The front lifting actuator of our rack-carrying robot stands on an 8 mm steel base plate, well ahead of the nearest cross wall. Design the member that carries its load back, one on each side of it. We need 600 a year.

Datum: the robot's centre on the plate's top face, x forward. Two upright cross walls, 8 mm thick and welded to the plate, stand at x = 73 and x = -73; they may be notched. The actuator's foot covers x = 145 to 283 and y = ±50, and its ram pushes down at x = 195, y = 0 with up to 4.7 kN when the robot brakes with a rack. A camera looks down through a 120 mm hole at the datum. Electrical units begin at y = ±73, and hexagonal posts at x = 295. The ram must stay upright under load. Indoor use.

The ram pushes 118 mm ahead of the front wall's outer face at x = 77, so each of the two members takes 4.7 x 118 / 2 = 277 N m there. An upright flat of S235, 8 thick and 36 high, sees 160 MPa on its own, and the plate welded under it brings that down.

It is laser cut and welded in. It runs through the front wall to the far face of the rear one, so that the moment becomes a pair of forces on two walls and does not twist one. Centred at y = 65, it passes the camera's hole by 1 mm and the units by 4.

The front end stops at x = 290, short of the posts. Ahead of the ram there is little left to carry, so the top slopes from 36 down to 10 over the last 70 mm. Two tabs of 30 mm place it in the plate. They are 7 deep, 1 less than the plate, so nothing stands out below.

CAD program (CadQuery, mm):

```python
"""Rib. Carries the front actuator back to both cross webs, so that its ram stays upright under the rack. Lies flat: its y is the height over the ground, with the base plate's top face at y = 23."""

import cadquery as cq

BASE_Z, PLATE = 15, 8
FLOOR = BASE_Z + PLATE
CROSS_X = 73
TAB = 30
RIB_H = 36
RIB_END = 290
RIB_TABS_X = (120, 230)

rear, top = -CROSS_X - PLATE / 2, FLOOR + RIB_H
rib = (
    cq.Workplane("XY")
    .polyline([(rear, FLOOR), (RIB_END, FLOOR), (RIB_END, FLOOR + 10), (RIB_END - 70, top), (rear, top)])
    .close()
    .extrude(PLATE)
    .pushPoints([(x, FLOOR) for x in RIB_TABS_X])
    .rect(TAB, 2 * (PLATE - 1))
    .extrude(PLATE)
)

result = rib
```
